Each lift motor of a camera drone runs on two 696 ball bearings (6 × 15 × 5 mm, inner ring 8.9 mm outside). This piece stands between them.

- It passes the force from one inner ring to the other while the shaft is pressed in, up to 500 N. It may not touch shields or outer rings.
- The bearings' facing sides are 19 mm apart.
- The shaft is 6.005 mm thick, with its leading end chamfered to 5.4 mm, and must slide through freely.
- The housing's bore between the bearings is 12.5 mm.
- Once the second bearing is in, nobody can reach the piece, so the shaft must find its way in unaided.
- It turns with the shaft, at up to 8,660 rpm.
- 1,600 a year.

The piece is a sleeve with two jobs: carry the press force, and wait on centre until the shaft arrives. The bore is 6.1 mm and the outside 8.2 mm, so its ends bear only on the 8.9 mm inner rings. The sleeve has 23.6 mm² of section, and 500 N stresses it with 21 MPa. Light 6061 is plenty.

A plain sleeve could drop sideways in the 12.5 mm housing and block the shaft. I add a 12 mm collar, 1.5 mm wide, which lets it wander 0.25 mm at most. The bore then still leaves 3.05 − 0.25 = 2.8 mm of radius for a shaft tip of 2.7 mm. The collar starts 1 mm from the end, clear of the bearing's shield and outer ring.

It is turned and reamed in one chucking, so bore and collar run true, then parted off and faced to 19 mm.

The model, in OpenSCAD:

```openscad
// Motor spacer.

$fn = 96;

BOND = 0.1;
MOTOR_STEM = 29;
MOTOR_BEARING = [6, 15, 5, 8.9];  // 696: bore, outside, width, inner ring

bearing = MOTOR_BEARING;
outside = 8.2;
collar = 12;
length = MOTOR_STEM - 2 * MOTOR_BEARING[2];

bore = (bearing[0] + BOND) / 2;
r = outside / 2;

rotate_extrude()
    polygon([
        [bore, 0], [r, 0], [r, 1], [collar / 2, 1],
        [collar / 2, 2.5], [r, 2.5], [r, length], [bore, length]
    ]);
```
